In a robot joint this part closes the grease side of a strain wave reducer and fills the gap between reducer and driven link; with two in each arm, 400 are needed a year. Heights count from the reducer's front face, positive into the reducer. The link's seat, 142.04 mm across, lies at −5 mm, with a 118 mm opening inside it. Twelve M5 screws on a 132 mm circle and a 5 mm pin at 45° on it pass from reducer to link, carrying 433 N m. The reducer's bore is 80.3 mm; in it, from 0 to +7 mm, runs the motor shaft's 40 × 52 × 7 mm bearing, which must be free to move endways. A cable tube with a 24.99 mm journal is held on the axis and turns with the link.

Everything here is round and must share one axis, so I turn it from 6061 in two chuckings.

The disc is 5 mm thick and 141.8 mm across, which fills the gap and drops freely into the link's seat. A spigot of 80.29 mm, 2 mm long, centres it in the reducer's bore. That puts the shaft's bearing in line with the gear.

The bearing sits in a 52.01 mm bore, 7.5 mm deep, so it has 0.5 mm to float endways. A thin collar carries that bore into the reducer.

The tube's bore is 24.94 mm, a press fit of 0.05 mm. A hub hangs 5 mm down into the link's opening and lengthens the fit to 9.5 mm, which keeps the tube straight.

Inside the screws a groove 1.2 mm deep takes an O-ring against the reducer's face. Twelve 5.5 mm holes let the screws clamp straight through, so friction carries the torque.

The part in build123d (millimetres):

```python
"""Shoulder output flange. Closes the reducer, centred in its bore, and carries the cable tube. The shaft's front bearing floats in it; the rear one locates the shaft.
The reducer's front face lies at z = -2, and +z points into the reducer."""

import math
from types import SimpleNamespace
from build123d import *

CLEAR = {2: 2.4, 2.5: 2.9, 3: 3.4, 4: 4.5, 5: 5.5, 6: 6.6, 8: 9, 10: 11}
PILOT = 2  # how far a reducer enters the next link
CORD, SQUEEZE = 1.5, 0.3  # O-rings
RING_SCREWS = 12
BOARD_GAP, PCB_T = 6, 1.6
NUT_THREAD = 3.7
NUT_RELIEF = 1.5
DOWEL_ANGLE = 45


def joint_size(**sizes):
    """One size of joint. Its frame: z = 0 on the face of the driven link, +z toward the lid, +x along the branch."""
    s = SimpleNamespace(**sizes)
    s.end = s.length - s.ring_h  # housing's end, under the lid ring
    s.recess = s.flange_t + PILOT
    s.ring_z = s.gear_ring - PILOT  # back of the reducer's outer ring
    s.spline_z = s.gear_l - PILOT  # back of the circular spline
    s.floor_z = s.spline_z - 3
    s.web_z = s.spline_z + s.web
    s.can_flange_t = s.m + 3.5
    s.stack_z = s.web_z + s.m + 1.5 + s.coil
    s.wall_z = s.stack_z + s.stack + s.coil + 1.5
    s.brake_z = s.wall_z + s.can_end
    s.reader_z = s.brake_z + s.brake_t + s.reader_gap
    s.board_z = s.reader_z + PCB_T + BOARD_GAP
    s.track_z = s.reader_z - 1.8  # the encoder rings' magnetic faces
    s.nut_top = s.track_z - 3
    s.tail_z = s.nut_top - s.tail[2]  # the cable tube's bearing
    s.shaft_end = s.tail_z - 0.5
    s.relief_z = s.shaft_end - NUT_THREAD - NUT_RELIEF
    s.hub_seat = s.bearing[0] - 0.5
    s.inner_ring = s.bearing[0] + 3.8
    s.hub_z = -s.recess - 5
    return s


def plug_size(name, pitch, high, reach=0, poles=2, rows=1, legs=0, pegs=(), inline=None, **more):
    """A keyed plug as mated: its wires leave so high over the board, upward, or sideways at that reach from the pins. Single poles stand on two legs, so far apart."""
    pins = [((legs or pitch) * (i - (rows - 1) / 2), pitch * (k - (poles - 1) / 2)) for i in range(rows) for k in range(poles)]
    copies = [Pos(0, y) for _, y in pins[:poles]] if legs else [Location()]
    return SimpleNamespace(name=name, pitch=pitch, high=high, reach=reach, pins=pins, legs=legs, copies=copies, pegs=pegs, inline=inline, **more)


XT60 = plug_size("XT60", 7.2, 28, section=(15.6, 8.2), hole=4.5, amps=35)
MEGA_FIT = plug_size("Mega-Fit", 5.7, 26, poles=3, rows=2, pegs=((-3.2, -10.9), (-3.2, 10.9)), section=(17.9, 12.4), hole=1.8, amps=2 * 20)  # each phase's lead forks in a crimp to two contacts
POWER_BOARD = SimpleNamespace(folder="power_board", d=102, flats=84, hole=25, studs=68, branch=XT60, tube=XT60, motor=MEGA_FIT,
                              plugs=dict(branch=(36, -2), tube=(-2, 24), motor=(0, -40), bus_branch=(34, 13), bus_tube=(11.5, 24), brake=(-36, 11), encoder=(-36, -4)))
SHOULDER = joint_size(
    name="Shoulder", d=148, length=188, mid=92, reach=96, blend=12, ring_w=11, ring_h=6, lid_pcd=139, lid_m=3,
    wall=5, mouth=131, web=9, flange_t=5, m=5, ring_screw=40, spline_screw=16, can_screw=20,
    gear=32, gear_d=142, gear_ring=27, gear_l=42, spline_d=110, spline_seal=(86, 1.5), ring_pcd=132, spline_pcd=100, wave_d=80, wave_t=12, wave_pcd=54, wave_m=4, wave_screw=16,
    bearing=(40, 52, 7), seal=(68, 80, 8), shaft_bore=30, flats=37, nut_m=35, tube=(26, 22), tail=(25, 37, 7),
    motor_d=100, stack=25, coil=6, gap_d=75, rotor_bore=62, rim=2.4, can_d=108, can_flange=129, can_pcd=120, can_end=12,
    brake_t=20, brake_pcd=94, brake_m=4, brake_screw=20, reader_gap=8, board=POWER_BOARD, wire=3.4, phase=2.6, lead_hole=7,
    motor_nm=4.0, watts=840, brake_nm=6.5, ratio=100, gear_nm=(178, 281, 433), speed=120, grams=(3100, 760, 290, 720))
DOWN = (Align.CENTER, Align.CENTER, Align.MAX)


def ring(pcd, angles, z=0):
    """Points on a bolt circle: a count, or their angles."""
    angles = [360 * k / angles for k in range(angles)] if isinstance(angles, int) else angles
    return [(pcd / 2 * math.cos(math.radians(a)), pcd / 2 * math.sin(math.radians(a)), z) for a in angles]


def broken(corners):
    """A closed outline with its corners broken: a third number is a chamfer, or a radius if negative. Gives each point with the middle of the arc that leads to it, or None."""
    out = []
    for before, (u, v, *size), after in zip(corners[-1:] + corners[:-1], corners, corners[1:] + corners[:1]):
        here = Vector(u, v)
        if not size or not size[0]:
            out.append((here, None))
            continue
        a, b = (Vector(*before[:2]) - here).normalized(), (Vector(*after[:2]) - here).normalized()
        half = math.radians(a.get_angle(b)) / 2
        leg = size[0] if size[0] > 0 else -size[0] / math.tan(half)
        middle = None if size[0] > 0 else here + (a + b).normalized() * -size[0] * (1 / math.sin(half) - 1)
        out += [(here + a * leg, None), (here + b * leg, middle)]
    return out


def outline(corners, plane=Plane.XZ):
    """The sketch inside those corners; on XZ they are radius and height of a turned piece."""
    points = broken(list(corners))
    edges = [Edge.make_line(p, q) if m is None else Edge.make_three_point_arc(p, m, q) for (p, _), (q, m) in zip(points[-1:] + points, points) if (p - q).length > 1e-6]
    face = Face(Wire(edges))
    return plane * (face if face.normal_at().Z > 0 else -face)


def band(inner, outer, z0, z1, edge=0):
    """Corners of a plain ring, by its diameters."""
    return [(inner / 2, z0), (outer / 2, z0, edge), (outer / 2, z1, edge), (inner / 2, z1)]


def drill(d, depth, places):
    """Plain holes down from each place."""
    with Locations(*places):
        Cylinder(d / 2, depth, align=DOWN, mode=Mode.SUBTRACT)


def clocking(s, z):
    """Where a joint's dowel stands."""
    return Pos(ring(s.ring_pcd, [DOWEL_ANGLE], z)[0])


def grease_ring_d(s):
    return s.spline_d + 2


def cup_d(s):
    """The flexspline's bore."""
    return s.wave_d + 0.3


FLANGE_FLOOR = -PILOT - 0.5


def output_flange_corners(s):
    _, outside, wide = s.bearing
    seat, tube, rim, spigot = outside / 2 + 0.005, s.tail[0] / 2 - (0.03 if s is SHOULDER else 0.02), s.gear_d / 2 - 0.1, cup_d(s) / 2 - 0.005
    return [(tube, s.hub_z, 0.4), (tube + 3, s.hub_z, 0.5), (tube + 3, -s.recess), (rim, -s.recess, 0.4), (rim, -PILOT, 0.3), (spigot, -PILOT), (spigot, 0, 0.3), (seat + 3.5, 0), (seat + 3.5, wide - PILOT, 0.5),
            (seat, wide - PILOT, 0.4), (seat, FLANGE_FLOOR), (tube, FLANGE_FLOOR, 0.2)]


s = SHOULDER

with BuildPart() as flange:
    revolve(outline(output_flange_corners(s)), Axis.Z)
    revolve(outline(band(grease_ring_d(s), grease_ring_d(s) + 4, -PILOT - CORD + SQUEEZE, 0)), Axis.Z, mode=Mode.SUBTRACT)
    drill(CLEAR[s.m], s.flange_t, ring(s.ring_pcd, RING_SCREWS, -PILOT))
    drill(s.m, s.flange_t, [clocking(s, -PILOT)])

result = flange.part
```
